Inside a powered thigh housing, this cross-piece holds the end of a ball screw and the motor that turns it by belt. From the screw's axis (y rearward) and the lower face, it takes two 10 x 26 x 8 mm bearings, stacked from 2 mm up, with a retainer on M4 at x ±18; a 54 mm motor at y 61.5, its face 12 mm up, with four M3 on a 36 mm circle at 45°; side plates 50 mm apart, with M6 at y −8.5 and M4 at y 22.5, 8 mm up; and a board bracket on M3 at x ±7, y 18.5. The front plate at y −29.5 leaves a gap of 16.1 mm along the screw and carries a 12 x 8 mm rail that ends 7 mm up; a 6.5 mm cable passes one side at y 37.5. The side plates end at y 31.5, ahead of the motor, and a rounded cover 58 mm wide inside closes the housing round it. The screw pushes and pulls with 3.7 kN; 100 a year.

3.7 kN has to get from the bearings to the side plates, so I mill one 16 mm thick block of 7075-T6 that fills the width between them and keys into the front plate's gap.

The bearings sit in a 26 mm bore on a lip 2 mm thick. Sheared round its edge, the lip sees 3,700 / (π x 26 x 2) = 23 MPa. The 21 mm hole through it stays clear of the turning inner rings.

The motor needs no such depth. Behind the bearings the block is cut back to a 4 mm shelf, and the motor hangs under it. Its four screw holes are slots, 5 mm long for M3, so the motor can be drawn back to tension the belt. A notch in front clears the rail's end, and another in the side lets the cable through. The rear corners are rounded to follow the housing.

CAD program (CadQuery, mm):

```python
"""Bulkhead. Holds the screw's thrust bearings, and the motor on a slotted shelf that tensions the belt.
Origin on the joint's axis: the screw's axis lies at y -36.5, the lower face at z 128. This is the hip's."""

import cadquery as cq

INNER = 25
FRONT = -72
FRONT_T = 6
END_R = 64
TIE_SCREW_Y = -45
THRUST_BEARING = (10, 26, 8)
SCREW_Y = -36.5
BULKHEAD, BULKHEAD_T, BULKHEAD_REAR, SHELF_T, BULKHEAD_SCREWS = 128, 16, -9, 4, (-14,)
THRUST_SEAT = BULKHEAD + 2
THRUST_BORE = 21
RETAINER_SCREW_X = 18
CENTRES = 61.5
MOTOR_PCD = 36
MOTOR_TURN = 45
BRIDGE_Y = -21
BRIDGE_T = 6
BRIDGE_SCREW_X = 7
MOTOR_Y = SCREW_Y + CENTRES
BULKHEAD_MID, BULKHEAD_TOP = BULKHEAD + BULKHEAD_T / 2, BULKHEAD + BULKHEAD_T
MOTOR_Z = BULKHEAD_TOP - SHELF_T
PITCH = {3: 0.5, 4: 0.7, 5: 0.8, 6: 1, 8: 1.25, 10: 1.5}
CLEAR = {3: 3.4, 4: 4.5, 5: 5.5, 6: 6.6, 8: 9}


def block(xs, ys, zs):
    size = [abs(b - a) for a, b in (xs, ys, zs)]
    return cq.Workplane(origin=(min(xs), min(ys), min(zs))).box(*size, centered=False)


def tapped(size, depth, places):
    """A blind thread, with three pitches of pilot hole under it."""
    return places.cboreHole(size - PITCH[size], size, depth, depth + 3 * PITCH[size])


floor = FRONT + FRONT_T
height = (BULKHEAD, BULKHEAD_TOP)

bulkhead = block((-INNER, INNER), (floor, MOTOR_Y + 22), height).edges("|Z and >Y").fillet(22)
bulkhead = bulkhead.cut(block((-9, 9), (floor - 8.3, floor + 8.3), height).edges("|Z").fillet(3.3))
# cable way
bulkhead = bulkhead.cut(block((-INNER - 9, -INNER + 9), (1 - 6.5, 1 + 6.5), height).edges("|Z").fillet(4))
bulkhead = bulkhead.cut(block((-INNER, INNER), (BULKHEAD_REAR, END_R), (BULKHEAD, MOTOR_Z)))

# thrust bearings' bore, with a 90 degree chamfer at its mouth
bulkhead = (
    bulkhead.faces(">Z").workplane(origin=(0, SCREW_Y, BULKHEAD_TOP))
    .cboreHole(THRUST_BORE, THRUST_BEARING[1], BULKHEAD_TOP - THRUST_SEAT)
    .edges(cq.selectors.BoxSelector(
        (-14, SCREW_Y - 14, BULKHEAD_TOP - 0.1), (14, SCREW_Y + 14, BULKHEAD_TOP + 0.1), boundingbox=True
    ))
    .chamfer(0.5)
)

# motor
bulkhead = (
    bulkhead.faces(">Z").workplane(origin=(0, MOTOR_Y, BULKHEAD_TOP))
    .hole(13)
    .faces(">Z").workplane(origin=(0, MOTOR_Y, BULKHEAD_TOP))
    .polarArray(MOTOR_PCD / 2, MOTOR_TURN, 360, 4, rotate=False)
    .slot2D(5, CLEAR[3], 90)
    .cutThruAll()
)

for side, face in ((1, ">X"), (-1, "<X")):
    tie = bulkhead.faces(face).workplane(origin=(side * INNER, TIE_SCREW_Y, BULKHEAD_MID))
    bulkhead = tapped(6, 9.5, tie)
    for y in BULKHEAD_SCREWS:
        bulkhead = tapped(4, 9, bulkhead.faces(face).workplane(origin=(side * INNER, y, BULKHEAD_MID)))

retainer = bulkhead.faces(">Z").workplane(origin=(0, SCREW_Y, BULKHEAD_TOP))
bulkhead = tapped(4, 9, retainer.pushPoints([(-RETAINER_SCREW_X, 0), (RETAINER_SCREW_X, 0)]))
bulkhead = (
    bulkhead.faces(">Z").workplane(origin=(0, BRIDGE_Y + BRIDGE_T / 2, BULKHEAD_TOP))
    .pushPoints([(-BRIDGE_SCREW_X, 0), (BRIDGE_SCREW_X, 0)])
    .hole(CLEAR[3])
)

result = bulkhead
```
